This is the front half of a palm-sized toy bus's body. Datum: on the floor, midway between the wheels; x left, y rearward, z up, in mm.
- Meets the rear half at y = 9, 55.6 wide (61.4 below z 31) and 55.8 high; takes its 0.9 lip and latches two 5 × 1.05 tongues (outer faces x ±26.2, z 44.7, eyes 2.4 high from y 3.75).
- Clears 33 tyres on axles at y ±20, z 16.5.
- Chassis: 2 mm screws from below at (±22.6, −40.1), z 11.3, and (±24.5, 0), z 12.3.
- Boards, 1.7 mm screws at (x, z): (±19.5, 49) and (0, 19.8) at y −39.6; (0, 15) at y −36.5.
- Nose bowed R105 at y −47.2, with a 45 × 27 window from z 22 and two 16 × 9 lamp trims at (±10.7, 15.5), with 13.8 × 7.4 light tubes behind.
- Half of a 23 × 13.4 roof opening, centred on the seam.
- 100 N on the roof at y −10, briefly.
- Indoors; 100,000 yearly.

Nearly everything this shell holds faces the nose, so I mould it in ABS and draw it lengthwise. Window, lamp holes and board posts then need no slides. The sides narrow by 1.1 mm each toward the nose, which gives the draft. One slide from below forms sills, arches, screw holes and the barbs' catching faces.

The wall is 1.9 mm, and 2.2 mm at the ridge of the R140 roof, where the hand presses. Arches of R17.5 leave 1 mm round the tyres.

At the seam, a rebate leaves 0.9 mm of wall outside the rear half's lip. Two ramped barbs, 2 mm high, catch the tongues' eyes.

The lamp trims sit in recesses 0.7 mm deep, and a collar behind each locates its light tubes. The upper display posts are tied to the roof by ribs. The nose screws enter solid corner blocks; a second hole cores each block, so that the corner does not sink.

The model, in build123d:

```python
"""Front shell."""

from functools import cache
from itertools import accumulate, pairwise
from math import asin, cos, degrees, hypot, radians, sin, sqrt, tan
from build123d import *

SIDES = (1, -1)
DRAFT = 1  # degrees
NOSE, SEAM, TAIL = -47.2, 9, 47.8
END_BOW = 105  # radius of nose and tail in plan
END_R = {NOSE: 4.2, TAIL: 4}  # edge round each end
CABIN_HALF, ROOF = 27.8, 55.8  # at the seam, where the body is largest
NARROW, DROP = {NOSE: 1.1, TAIL: 1.5}, {NOSE: 1.5, TAIL: 1.1}  # what side and roof lose toward each end
DRAW = 0.011  # their least slope, at the seam
CROWN_R, EAVE_R = 140, 6.5
FLARE, FLARE_TOP, FLARE_RUN = 2.9, 41.7, 10.5  # the swelling over the wheels
FLARE_FRONT, FLARE_R = -46, 19
SILL, APRON, ARCH_R = 12.3, 9.4, 17.5
WALL, LAP, LAP_PLAY, SEAM_GAP = 1.9, 1.3, 0.08, 0.2  # each half of the lap is 0.9 thick
SNAP_X = 26.2
SNAP_Z = 44.7
SNAP_H = 5
SNAP_TIP, SNAP_CATCH, SNAP_EYE, SNAP_BARB = 2.5, 3.8, (2.9, 2.4), 0.35  # where a tongue ends and is caught, its eye, and how deep the barb enters it
ROOF_EXTRA = 0.3  # what the wall gains toward the ridge, to bear a hand
MID_WALL = 1.2  # posts and blocks end inside the wall
SCREEN_HALF, SCREEN_LOW, SCREEN_EAVE, SCREEN_TOP, SCREEN_R = 22.5, 22, 46.2, 49.2, (2, 4)
WINDOW_HALF, WINDOW_LOW, WINDOW_EAVE, WINDOW_TOP, WINDOW_R = 22.5, 28.3, 48, 49.5, (5, 5)
PANE_EDGE_R = 0.3
LAMP_X, LAMP_Z = 10.7, 15.5
BEZEL_L = 16
BEZEL_H = 9
BEZEL_SUNK = 0.7
BEZEL_GATE_W, BEZEL_GATE_LAP = 1.4, 0.8  # a bezel's gate, on the back of its waist
EYE_D, EYE_PITCH = 7.1, 6.7  # the figure of eight
HOOD_D = 7.4
BORE_PITCH = 6.4
FUNNEL_FLOOR = 52.5
ROOF_HOLE = (23, 13.4, 5.5)
WHEELBASE = 40
TYRE_D = 33
AXLE_Z = TYRE_D / 2
PILOT = 1.6
BOSS_D = 4.2
SMALL_PILOT = 1.35
SMALL_BOSS_D = 3.6
PILOT_DEEP, SMALL_DEEP = 5.4, 4.5
NOSE_SCREW = (22.6, -40.1)
PILLAR_SCREW = (24.5, 0)
NOSE_POCKET = (25.7, -39.7)
FLOOR_LOW = 6
NOSE_DECK = (9.5, 11.3)
GATE_ROOM = 0.6  # left free over a gate's vestige, which stands up to 0.5 proud
DISPLAY_Y = -39.6
DISPLAY_SCREWS = [(19.5, 49), (-19.5, 49), (0, 19.8)]
NOSE_BOARD_Y = -36.5
NOSE_POST_Z = 15
ABOVE = (Align.CENTER, Align.CENTER, Align.MIN)


def across(y):
    """The plane across the bus at y, with x and z as its axes; it faces the nose."""
    return Plane.XZ.offset(-y)


def level(z):
    return Plane.XY.offset(z)


def both(x, y):
    return [(s * x, y) for s in SIDES]


def polar(r, angle):
    return r * cos(radians(angle)), r * sin(radians(angle))


def strip(x0, x1, y0, y1):
    """A rectangle by its bounds."""
    with BuildSketch() as outline:
        with Locations(((x0 + x1) / 2, (y0 + y1) / 2)):
            Rectangle(abs(x1 - x0), abs(y1 - y0))
    return outline.sketch


def turned(*profile):
    """A solid of revolution about z, from radii and heights."""
    with BuildPart() as part:
        with BuildSketch(Plane.XZ):
            with BuildLine():
                Polyline(*profile, close=True)
            make_face()
        revolve(axis=Axis.Z)
    return part.part


def pilot(d, deep):
    """A screw's pilot hole with its lead-in and draft, from z = 0 down."""
    draft = deep / 2 * tan(radians(0.6))
    return turned((0, 0), (d / 2 + 0.25, 0), (d / 2 + draft, -0.25), (d / 2 - draft, -deep), (0, -deep))


def falling(total, y):
    """What a size that is largest at the seam has lost at y."""
    end = NOSE if y < SEAM else TAIL
    run, length = abs(y - SEAM), abs(end - SEAM)
    return DRAW * run + (total[end] - DRAW * length) * (run / length) ** 2


def half_width(y, z):
    """The side wall: the cabin, and the flare that blends into it along its top and round the front arch."""
    ahead, above = FLARE_FRONT + FLARE_R - y, z - FLARE_TOP + FLARE_R
    t = min(max((FLARE_R - hypot(max(ahead, 0), max(above, 0))) / FLARE_RUN, 0), 1)
    return CABIN_HALF - falling(NARROW, y) + FLARE * t * t * (3 - 2 * t)


def body_section(y, inset):
    """The body's outline at y, so far inside the skin: side, eave and crown as one curve."""
    hub = ROOF - falling(DROP, y) - CROWN_R
    eave_x = half_width(y, ROOF) - EAVE_R
    lean = degrees(asin(eave_x / (CROWN_R - EAVE_R)))
    eave_z = hub + (CROWN_R - EAVE_R) * cos(radians(lean))
    heights = [-inset / 10, 7, 13, 19, 23, 26, 29, 31, 33, 35, 37, 39, 40.5, 42, 43.5]
    side = [(half_width(y, z) - inset, z) for z in heights]
    eave = [(eave_x + x, eave_z + z) for x, z in (polar(EAVE_R - inset, (90 - lean) * k / 5) for k in range(6))]
    extra = ROOF_EXTRA if inset > MID_WALL else 0
    crown = [(x, hub + z) for x, z in (polar(CROWN_R - inset - extra * (1 - f * f), 90 - lean * f) for f in (0.88, 0.65, 0.35, 0))]
    half = side + eave + crown
    points = half + [(-x, z) for x, z in reversed(half[:-1])]
    runs = [*(b - a for a, b in pairwise(heights)), 3.5, *[1.7] * 5, 2.6, 5, 6.4, 7.4]  # the same in every section, so that they loft smoothly
    with BuildSketch() as section:
        with BuildLine():
            add(Edge.make_spline([Vector(p) for p in points], parameters=[0, *accumulate(runs + runs[::-1])]))
            Line(points[-1], points[0])
        make_face()
    return across(y) * section.sketch


def bow(end, inset=0.0):
    """All that lies behind the nose's or the tail's face, so far inside it."""
    with BuildPart() as drum:
        with Locations((0, end - END_BOW * (1 if end > 0 else -1), FLOOR_LOW - inset)):
            Cylinder(END_BOW - inset, 2 * ROOF, align=ABOVE)
    return drum.part


def face_at(end, x, inset=0.0):
    """Where the nose's or the tail's face lies at x, so far inside it."""
    return end - (END_BOW - sqrt((END_BOW - inset) ** 2 - x**2)) * (1 if end > 0 else -1)


@cache
def skin(end, inset=0.0):
    """The front or the rear of the body as a solid, so far inside its outer face."""
    way = 1 if end > 0 else -1
    start, count = SEAM + way * SEAM_GAP / 2, 17 if end == NOSE else 2
    with BuildPart() as body:
        loft([body_section(start + (end + way - start) * k / count, inset) for k in range(count + 1)])
        add(bow(end, inset), mode=Mode.INTERSECT)
        face = body.faces().sort_by(lambda f: way * f.center().Y)[-1]
        fillet(face.edges().filter_by(lambda e: e.bounding_box().max.Z > SILL), END_R[end] - 1.4 * inset)
    return body.part


def arches():
    """The two wheel arches, seen from the side."""
    with BuildSketch() as side:
        for axle in both(WHEELBASE / 2, AXLE_Z):
            with BuildLine():
                x, z = polar(ARCH_R, DRAFT)
                spread = x + AXLE_Z * tan(radians(DRAFT))
                ThreePointArc((axle[0] - x, AXLE_Z + z), (axle[0], AXLE_Z + ARCH_R), (axle[0] + x, AXLE_Z + z))
                Polyline((axle[0] + x, AXLE_Z + z), (axle[0] + spread, z), (axle[0] - spread, z), (axle[0] - x, AXLE_Z + z))
            make_face()
    return side.sketch


def underside():
    """Seen from the side, what lies under the shells: apron, sill and arches."""
    with BuildSketch() as side:
        add(strip(NOSE - 20, -WHEELBASE / 2, -10, APRON))
        add(strip(-WHEELBASE / 2, TAIL + 20, -10, SILL))
        add(arches())
    return side.sketch


def pane_outline(end, grow=0.0):
    """The windscreen's or the rear window's opening: an arched top and round corners."""
    half, low, eave, top, radii = ((SCREEN_HALF, SCREEN_LOW, SCREEN_EAVE, SCREEN_TOP, SCREEN_R) if end == NOSE
                                   else (WINDOW_HALF, WINDOW_LOW, WINDOW_EAVE, WINDOW_TOP, WINDOW_R))
    half, low, eave, top = half + grow, low - grow, eave + grow, top + grow
    with BuildSketch() as outline:
        with BuildLine():
            Polyline((-half, eave), (-half, low), (half, low), (half, eave))
            ThreePointArc((half, eave), (0, top), (-half, eave))
        make_face()
        fillet(outline.vertices().group_by(Axis.Y)[-1], radii[1] + grow)
        fillet(outline.vertices().group_by(Axis.Y)[0], radii[0] + grow)
    return outline.sketch


def on_end(end, outline, outer, inner):
    """The layer between two depths under the nose's or tail's face, within an outline."""
    with BuildPart() as layer:
        extrude(across(end) * outline, 8, both=True)
        add(bow(end, outer), mode=Mode.INTERSECT)
        add(bow(end, inner), mode=Mode.SUBTRACT)
    return layer.part


def stadium(x, length, height):
    with BuildSketch() as outline:
        with Locations((x, LAMP_Z)):
            SlotOverall(length, height)
    return outline.sketch


def figure_eight(x):
    with BuildSketch() as outline:
        with Locations((x - EYE_PITCH / 2, LAMP_Z), (x + EYE_PITCH / 2, LAMP_Z)):
            Circle(EYE_D / 2)
        fillet(outline.vertices().filter_by(lambda v: abs(v.X - x) < 0.1), 0.8)
    return outline.sketch


def gate_pocket(s, grow=0.0):
    """Seen from ahead, the pocket behind a bezel's gate; the right bezel is the left one turned half round"""
    with BuildSketch() as outline:
        with Locations((s * LAMP_X, LAMP_Z - s * (BEZEL_H - BEZEL_GATE_LAP - 0.2) / 2)):
            RectangleRounded(BEZEL_GATE_W + 0.8 + 2 * grow, BEZEL_GATE_LAP + 0.4 + 2 * grow, 0.3)
    return outline.sketch


def roof_notch(way):
    """One shell's half of the opening for the funnel"""
    width, length, corner = ROOF_HOLE
    with BuildPart() as notch:
        with BuildSketch(level(FUNNEL_FLOOR)) as outline:
            with Locations((0, SEAM)):
                Trapezoid(width + 0.3, length, 90 - DRAFT, rotation=0 if way > 0 else 180)
            fillet(outline.vertices().filter_by(lambda v: way * (v.Y - SEAM) > 0), corner)
        extrude(amount=6)
    return notch.part


def corner_blocks(end, at, low):
    """The two blocks in a shell's lower corners that take the chassis screws"""
    way = 1 if end > 0 else -1
    with BuildPart() as blocks:
        with BuildSketch(across(way * (WHEELBASE / 2 + ARCH_R - 1))):
            for s in SIDES:
                add(strip(s * (at[0] - BOSS_D / 2), s * 33, low, SILL + PILOT_DEEP + 0.3))
        extrude(amount=-way * 10, taper=-DRAFT)
        extrude(Plane.YZ * arches(), 40, both=True, mode=Mode.SUBTRACT)
        split(bisect_by=level(low))
    return blocks.part


def barb_relief(s):
    """The groove ahead of a barb, which runs out into the flare below"""
    with BuildPart() as groove:
        extrude(level(SNAP_Z + SNAP_H / 2 + 0.3) * strip(s * (SNAP_X - 1.5), s * (SNAP_X + 0.05), SNAP_TIP - 0.2, SNAP_CATCH), -12, taper=-DRAFT / 2)
    return groove.part


def round_opening(part, end):
    """Blends the edge of the windscreen's or the rear window's opening into the skin."""
    edge = across(end) * pane_outline(end)
    low, top = edge.bounding_box().min.Z, edge.bounding_box().max.Z

    def on_rim(e):
        p = e.position_at(0.5)
        return abs(p.Y - face_at(end, p.X)) < 0.9 and low - 0.01 < p.Z < top + 0.01 and edge.wire().distance_to((p.X, end, p.Z)) < 0.01 and abs(e.tangent_at(0.5).Y) < 0.9

    fillet(part.edges().filter_by(on_rim), PANE_EDGE_R)


with BuildPart() as fittings:
    with BuildSketch(across(DISPLAY_Y)):  # posts for the display board; the upper two hang on the roof
        with Locations(*DISPLAY_SCREWS):
            Circle(SMALL_BOSS_D / 2)
        for x, z in DISPLAY_SCREWS[:2]:
            add(strip(x - SMALL_BOSS_D / 2, x + SMALL_BOSS_D / 2, z, ROOF))
    extrude(amount=8, taper=-DRAFT / 2)
    with BuildSketch(across(NOSE_BOARD_Y)):  # post for the nose board, which shuts the hoods in
        with Locations((0, NOSE_POST_Z)):
            Circle(SMALL_BOSS_D / 2)
    extrude(amount=11, taper=-DRAFT)
    for s in SIDES:  # a collar locates each hood
        with BuildSketch(mode=Mode.PRIVATE) as collar:
            add(stadium(s * LAMP_X, BORE_PITCH + HOOD_D + 2.2, HOOD_D + 2.2))
            add(stadium(s * LAMP_X, BORE_PITCH + HOOD_D + 0.2, HOOD_D + 0.2), mode=Mode.SUBTRACT)
            add(strip(s * 5.5, s * 25, SILL + 0.3, ROOF), mode=Mode.INTERSECT)
        add(on_end(NOSE, collar.sketch, 0, WALL + 1.4))
    add(corner_blocks(NOSE, NOSE_SCREW, NOSE_DECK[1]))
    with BuildSketch(level(SILL + PILOT_DEEP - 0.2)):  # a boss behind each pillar
        with Locations(*both(*PILLAR_SCREW)):
            Circle(BOSS_D / 2)
        for s in SIDES:
            add(strip(s * PILLAR_SCREW[0], s * 31, -0.7, 0.7))
    extrude(amount=0.2 - PILOT_DEEP, taper=DRAFT)
    add(skin(NOSE, MID_WALL), mode=Mode.INTERSECT)
with BuildPart() as shell:
    add(skin(NOSE))
    add(skin(NOSE, WALL), mode=Mode.SUBTRACT)
    extrude(Plane.YZ * underside(), 40, both=True, mode=Mode.SUBTRACT)
    extrude(across(NOSE) * pane_outline(NOSE), 8, both=True, mode=Mode.SUBTRACT)
    round_opening(shell, NOSE)
    add(fittings.part)
    extrude(body_section(SEAM, (WALL - LAP_PLAY) / 2), LAP + SEAM_GAP, dir=(0, -1, 0), mode=Mode.SUBTRACT)  # rebate for the rear shell's lip
    add(roof_notch(-1), mode=Mode.SUBTRACT)
    for s in SIDES:  # a pocket for each of the rear shell's tongues, and in it a barb with a ramp
        pocket = strip(s * (SNAP_X - 2), s * (SNAP_X + 0.04), SNAP_Z - SNAP_H / 2 - 0.2, SNAP_Z + SNAP_H / 2 + 0.2)
        extrude(across(SEAM - LAP) * pocket, SEAM - LAP - SNAP_CATCH + 0.5, dir=(0, -1, 0), taper=0.6, mode=Mode.SUBTRACT)
        with BuildSketch(level(SNAP_Z)):
            with BuildLine():
                root, crest = s * (SNAP_X + 0.2), s * (SNAP_X - 0.05 - SNAP_BARB)
                Polyline((root, SNAP_CATCH - 0.2), (crest, SNAP_CATCH - 0.2), (crest, SNAP_CATCH + 0.5), (root, SNAP_CATCH + SNAP_EYE[0]), close=True)
            make_face()
        extrude(amount=SNAP_EYE[1] / 2 - 0.2, both=True)
        add(barb_relief(s), mode=Mode.SUBTRACT)
    for s in SIDES:
        add(on_end(NOSE, stadium(s * LAMP_X, BEZEL_L + 0.2, BEZEL_H + 0.2), -1, BEZEL_SUNK), mode=Mode.SUBTRACT)
        add(on_end(NOSE, figure_eight(s * LAMP_X), -1, WALL + 0.5), mode=Mode.SUBTRACT)
        add(on_end(NOSE, gate_pocket(s), -1, BEZEL_SUNK + GATE_ROOM), mode=Mode.SUBTRACT)
    with Locations(*[Location((x, DISPLAY_Y, z), (-90, 0, 0)) for x, z in DISPLAY_SCREWS[:2]]):
        add(pilot(SMALL_PILOT, SMALL_DEEP), mode=Mode.SUBTRACT)
    with Locations(Location((0, DISPLAY_Y, DISPLAY_SCREWS[2][1]), (-90, 0, 0)), Location((0, NOSE_BOARD_Y, NOSE_POST_Z), (-90, 0, 0))):
        add(pilot(SMALL_PILOT, SMALL_DEEP + 1), mode=Mode.SUBTRACT)
    with Locations(*[Location((*at, NOSE_DECK[1]), (180, 0, 0)) for at in both(*NOSE_SCREW)], *[Location((*at, SILL), (180, 0, 0)) for at in both(*PILLAR_SCREW)]):
        add(pilot(PILOT, PILOT_DEEP), mode=Mode.SUBTRACT)
    with Locations(*[Location((*at, NOSE_DECK[1]), (180, 0, 0)) for at in both(*NOSE_POCKET)]):  # the blocks are cored, so that the corners don't sink
        add(turned((0, 0), (1.1, 0), (0.95, -PILOT_DEEP), (0, -PILOT_DEEP)), mode=Mode.SUBTRACT)

result = shell.part
```
